- Rotating body of an AGV drive wheel, between its bearings and a removable wheel rim.
- Datum: middle of the wheel, with the free side negative.
- Two bearings, 165 mm outside and 18 wide, stand from 9 to 27 mm on either side. Their outer rings reach in to 153 mm.
- Rim: 190 mm bore, slid on from the free side, 90 mm of its length over the hub.
- A gear carrier closes the free end at −45: pilot 164.92 mm, 7 deep, with an O-ring. On a 178 mm circle come four M6 screws for it, evenly spaced from 0°, eight more through rim and carrier, evenly spaced from 22.5°, and two 6 mm dowels at 45° and 225°.
- A shaft seal, 165 outside and 12 wide, sits from 31.5 to 43.5.
- Worst loads: 13.9 kN on one bearing, 2.9 kN along the axle, 257 N m from the carrier.
- Gear oil inside. Yearly need: 400.

Bearings, seal and carrier all want about 165 mm, so one bore size of 164.96 serves both ends and presses lightly on the bearings. Only a rib interrupts it, 18 mm wide, which sets the bearings' distance and takes the axial load. Its 157 mm bore touches the outer rings alone.

The outside is 189.92 mm, so the rim slides on with 0.08 mm of play. That leaves a wall of 12.5 mm, and the M6 threads on 178 mm keep about 3 mm of metal on either side. In so thin a wall I want steel threads. S355 is enough, since nothing rolls on the hub itself.

It is turned from thick-walled tube, and both bearing seats and the outside are ground true to each other. Recesses 2 mm wide beside the rib let the wheel run out. The dowels are pressed in here, 8 mm deep.

The model, in CadQuery:

```python
"""Hub."""

import math
import cadquery as cq

EDGE, LEAD_IN, MOUTH = 0.5, 1, 0.3  # chamfers: plain edges, seats, mouths of tapped and reamed holes
PILOT_PLAY = 0.04
HUB_GRIP = 0.04
PIN_GRIP = 0.02  # the hole that keeps a dowel is reamed this much small
WHEEL_ROOM = 2  # where the wheel runs out in a ground bore
REAM_STOCK, DRILL_POINT = 0.2, 140


def bore(d, depth, drill, deep):
    """What the drill and the tap or reamer take away, going up from the origin."""
    r = d / 2
    tip = deep + drill / 2 / math.tan(math.radians(DRILL_POINT / 2))
    return (
        cq.Workplane("XZ")
        .polyline([(0, 0), (r + MOUTH, 0), (r, MOUTH), (r, depth), (drill / 2, depth), (drill / 2, deep), (0, tip)])
        .close()
        .revolve(360, (0, 0, 0), (0, 1, 0))
        .val()
    )


BEARING_OUTSIDE = 165  # 61826
TREAD_W = 90
HUB_D, HUB_END, HUB_RIB, HUB_RIB_D, HUB_PCD, HUB_DOWEL, HUB_DOWEL_L = 190, TREAD_W / 2, 9, 157, 178, 6, 16
HUB_SEAT, HUB_JOURNAL = BEARING_OUTSIDE - HUB_GRIP, HUB_D - 2 * PILOT_PLAY
HUB_GROOVE = BEARING_OUTSIDE + 1
THREAD, PITCH, THREAD_DEPTH = 6, 1, 18  # ISO 261 coarse thread
WHEEL_SCREWS = (8, 22.5)
CARRIER_SCREWS = (4, 0)
HUB_DOWELS = (2, 45)


def circle_of(tool, count, first):
    """The tool repeated on the hub's pitch circle, at its lower end."""
    return (
        cq.Workplane("XY", origin=(0, 0, -HUB_END))
        .polarArray(HUB_PCD / 2, first, 360, count)
        .eachpoint(lambda loc: tool.moved(loc))
    )


# turned ring with a rib between the two bearing seats
hub = (
    cq.Workplane("XZ")
    .polyline([
        (HUB_SEAT / 2, -HUB_END),
        (HUB_JOURNAL / 2, -HUB_END),
        (HUB_JOURNAL / 2, HUB_END),
        (HUB_SEAT / 2, HUB_END),
        (HUB_SEAT / 2, HUB_RIB + WHEEL_ROOM),
        (HUB_GROOVE / 2, HUB_RIB + WHEEL_ROOM),
        (HUB_GROOVE / 2, HUB_RIB),
        (HUB_RIB_D / 2, HUB_RIB),
        (HUB_RIB_D / 2, -HUB_RIB),
        (HUB_GROOVE / 2, -HUB_RIB),
        (HUB_GROOVE / 2, -HUB_RIB - WHEEL_ROOM),
        (HUB_SEAT / 2, -HUB_RIB - WHEEL_ROOM),
    ])
    .close()
    .revolve(360, (0, 0, 0), (0, 1, 0))
)
hub = hub.edges("%CIRCLE").edges(cq.selectors.RadiusNthSelector(0)).chamfer(EDGE)
hub = hub.faces("<Z").edges("%CIRCLE").chamfer(LEAD_IN)
hub = hub.faces(">Z").edges("%CIRCLE").edges(cq.selectors.RadiusNthSelector(0)).chamfer(LEAD_IN)
hub = hub.faces(">Z").edges("%CIRCLE").edges(cq.selectors.RadiusNthSelector(-1)).chamfer(EDGE)

# threads and dowel holes
thread = bore(THREAD, THREAD_DEPTH, THREAD - PITCH, THREAD_DEPTH + 2 * PITCH)
reamed = HUB_DOWEL - PIN_GRIP
dowel_hole = bore(reamed, HUB_DOWEL_L / 2, round(reamed - REAM_STOCK, 1), HUB_DOWEL_L / 2 + 1)

result = (
    hub.cut(circle_of(thread, *WHEEL_SCREWS))
    .cut(circle_of(thread, *CARRIER_SCREWS))
    .cut(circle_of(dowel_hole, *HUB_DOWELS))
)
```
